On a four-rotor farm drone, this half and its mate, 1 mm apart, join an arm to a frame corner; x and y run from the aircraft's middle, z up from the arm's axis, which leaves at 45°. A side beam 20 mm wide and 60 high lies on x = 144 and a cross beam on y = 180, with M6 clearance holes at (144, 108), (144, 212), (103, 180) and (123, 180); the 50 mm arm tube starts 252 mm out, has a 6 mm hole on top at 302 mm, and sends its leads into a window in the side beam at y = 143. The mate has M6 holes 312 and 340 mm out, 31 mm to each side, and pockets 12.3 x 9.3 x 4.1 mm at 326 mm, 33.2 mm to each side; an M12 antenna stands at (219, 147), the rotor lifts 451 N at 890 mm, and 16,000 are needed a year.

The lift bends the tube with 451 N x 0.54 m = 244 N m where it leaves the clamp. I hold it in a sleeve from 292 to 350 mm out and on a saddle rib at 260 mm, so that the moment becomes a pair of forces.

At 16,000 a year I die-cast it in A380 with every hole cored. The body is a hollow shell with 3 mm walls, which leaves the leads their way into the beam, and a 4 mm flange lies over both beams and ties them together.

The sleeve's wall is 4.5 mm. Its bolts stand close to the tube in lugs that reach 18 mm above the axis, so that tightening hardly bends it. Two keys, 12 x 9 mm, enter the mate's pockets and carry the lengthways shear between the halves; a 7.5 mm bridge runs from them back into the shell. A cast peg reaches 2 mm into the tube's hole and stops it turning or sliding.

The part in build123d (millimetres):

```python
"""Root clamp A."""

import math
from functools import cache
from build123d import *

def tan(degrees):
    return math.tan(math.radians(degrees))


X, Y, Z = Vector(1, 0, 0), Vector(0, 1, 0), Vector(0, 0, 1)
SIDES = (1, -1)
CLEAR = {3: 3.4, 4: 4.5, 5: 5.5, 6: 6.6, 8: 8.2}  # clearance holes by thread
DIE_DRAFT = 2
SHUT_OFF = 3
BEAM_W = 20
BEAM_H = 60
SIDE_X = 144
CROSS_Y = 180
CROSS_HALF = SIDE_X - BEAM_W / 2
SIDE_BOLTS, CROSS_BOLTS = (108, 212), (103, 123)
CLAMP_GAP, CLAMP_FLANGE, CLAMP_WALL = 0.5, 4, 3
CLAMP_PLAN = [(CROSS_HALF - 1, 96), (205, 96, 12), (240, 131, 12), (240, 179, 6), (179, 240, 6), (CROSS_HALF - 1, 240)]
CLAMP_TAB = [(SIDE_X, 118), (SIDE_X, CROSS_Y + BEAM_W / 2), (93, CROSS_Y + BEAM_W / 2, 3), (93, 169, 3)]
SLEEVE_FROM, SLEEVE_TO, SLEEVE_D, SADDLE_U = 292, 350, 59, 260
SLEEVE_BOLTS = [(u, s * 31) for u in (312, 340) for s in SIDES]  # close to the tube and in tall lugs, so that they hardly bend the sleeve
SLEEVE_LUG_W, SLEEVE_LUG_H, SLEEVE_LUG_R, PEG_U, PEG_D, KEY_U = 15, 18, 1.5, 302, 6, 326
KEY = (12, 9, 3.5)
KEY_V = 33.2
KEY_BRIDGE = 7.5
KEY_BRIDGE_R = 5
ANTENNA_AT, ANTENNA_THREAD = (219, 147), 12
TUBE_D = 50
TUBE_FROM = 252


def level(z):
    return Plane.XY.offset(z)


def outline(corners, plane=Plane.XY, inset=0):
    """A polygon of (x, y) or (x, y, corner radius)."""
    with BuildSketch(plane) as sketch:
        Polygon(*[c[:2] for c in corners], align=None)
        for x, y, radius in (c for c in corners if len(c) > 2):
            fillet(sketch.vertices().sort_by_distance((x, y, 0))[0], radius)
        if inset:
            offset(amount=-inset, kind=Kind.INTERSECTION)
    return sketch.sketch


def pad(w, h, radius, plane=Plane.XY, centre=(0, 0), turn=0):
    with BuildSketch(plane) as sketch, Locations(centre):
        RectangleRounded(w, h, radius, rotation=turn) if radius else Rectangle(w, h, rotation=turn)
    return sketch.sketch


def drafted(sketch, amount, draft, mode=Mode.ADD):
    """An extrusion whose sides lean in by the draft."""
    for face in sketch.faces():
        way = face.normal_at() * math.copysign(1, amount)
        prism = Solid.extrude(face, way * abs(amount))
        sides = prism.faces().filter_by(lambda f: abs(f.normal_at().dot(way)) < 0.5)
        add(prism.draft(sides, Plane(face.center(), z_dir=way), draft), mode=mode)


def post(foot, d, length, draft=0, way=Z, mode=Mode.ADD):
    """A round boss that narrows from its foot by the draft."""
    plane = Plane(foot, z_dir=way)
    add(Solid.make_cone(d / 2, d / 2 - length * tan(draft), length, plane) if draft else Solid.make_cylinder(d / 2, length, plane), mode=mode)


def bore(mouth, d, depth, draft=0, way=-Z):
    post(mouth, d, depth, draft, way, Mode.SUBTRACT)


DIAGONAL = (X + Y).normalized()


def on_root(u, v=0, z=0):
    return DIAGONAL * u + Z.cross(DIAGONAL) * v + Z * z


def clamp_room():
    """What the die's core takes out of a clamp half: its hollow, the beam's place and the tube's bed."""
    beam_face = SIDE_X + BEAM_W / 2 + 0.1
    with BuildPart() as room:
        open_plan = [(c[0] - 10, *c[1:]) if c[0] < SIDE_X else c for c in CLAMP_PLAN]
        drafted(outline(open_plan, inset=CLAMP_WALL), BEAM_H / 2, DIE_DRAFT)
        drafted(pad(7, 132, 0, level(BEAM_H / 2), on_root(SADDLE_U, 32), 45), -BEAM_H / 2, DIE_DRAFT, Mode.SUBTRACT)
        drafted(outline([(60, 80), (beam_face, 80), (beam_face, 260), (60, 260)], level(BEAM_H / 2)), -BEAM_H / 2, -SHUT_OFF)
        post(on_root(TUBE_FROM - 4), TUBE_D, SLEEVE_TO - TUBE_FROM + 10, way=DIAGONAL)
        split(bisect_by=Plane(on_root(SLEEVE_TO + 4), z_dir=-DIAGONAL - Z * tan(SHUT_OFF)))
        post(on_root(PEG_U, 0, TUBE_D / 2 + 1), PEG_D, 3, 3, -Z, Mode.SUBTRACT)
        for u, v in SLEEVE_BOLTS:
            post(on_root(u, v, SLEEVE_LUG_H), CLEAR[6], SLEEVE_LUG_H, -DIE_DRAFT, -Z)
    return room.part


@cache
def clamp_half():
    """Half of an arm's clamp, about the aircraft's middle; its flange also ties side beam and cross beam together."""
    top, bridge = BEAM_H / 2 + CLAMP_FLANGE, SLEEVE_BOLTS[-1][0] - SLEEVE_FROM
    with BuildPart() as sleeve:
        post(on_root(SLEEVE_FROM), SLEEVE_D, SLEEVE_TO - SLEEVE_FROM, way=DIAGONAL)
        split(bisect_by=level(CLAMP_GAP))
        for u, v in SLEEVE_BOLTS[::2]:
            drafted(pad(SLEEVE_LUG_W, 2 * v + SLEEVE_LUG_W, 7, level(CLAMP_GAP), on_root(u), 45), SLEEVE_LUG_H - CLAMP_GAP, DIE_DRAFT)
            fillet(sleeve.edges(Select.NEW).filter_by(lambda e: e.center().Z > 2 * CLAMP_GAP), SLEEVE_LUG_R)
        split(bisect_by=Plane(on_root(SLEEVE_TO), z_dir=-DIAGONAL - Z * tan(DIE_DRAFT)))
    with BuildPart() as clamp:
        drafted(outline(CLAMP_PLAN, level(CLAMP_GAP)), top - CLAMP_GAP, DIE_DRAFT)
        drafted(outline(CLAMP_TAB, level(BEAM_H / 2)), CLAMP_FLANGE, 2 * DIE_DRAFT)
        drafted(pad(bridge, 2 * KEY_V + 15.6, 1.5, level(CLAMP_GAP), on_root(SLEEVE_FROM + bridge / 2), 45), KEY_BRIDGE, DIE_DRAFT)  # ties the lugs to the wall
        fillet(clamp.edges(Select.NEW).filter_by(lambda e: e.center().Z > 2 * CLAMP_GAP), KEY_BRIDGE_R)
        add(sleeve.part)
        add(clamp_room(), mode=Mode.SUBTRACT)
        for x, y in [(SIDE_X, y) for y in SIDE_BOLTS] + [(x, CROSS_Y) for x in CROSS_BOLTS]:
            bore((x, y, BEAM_H / 2), CLEAR[6], CLAMP_FLANGE, -2 * DIE_DRAFT, Z)
        bore((*ANTENNA_AT, BEAM_H / 2), ANTENNA_THREAD + 0.5, CLAMP_FLANGE, -2 * DIE_DRAFT, Z)  # for an antenna, or a hose coupling
    return clamp.part


with BuildPart() as clamp:
    add(clamp_half())
    for s in SIDES:
        drafted(pad(*KEY[:2], 1.5, level(CLAMP_GAP), on_root(KEY_U, s * KEY_V), 45), -2 * CLAMP_GAP - KEY[2], DIE_DRAFT)
        drafted(pad(KEY[0] - 3, KEY[1] - 3, 1.5, level(CLAMP_GAP + KEY_BRIDGE), on_root(KEY_U, s * KEY_V), 45), 2 - KEY_BRIDGE, 3 * DIE_DRAFT, Mode.SUBTRACT)

result = clamp.part
```
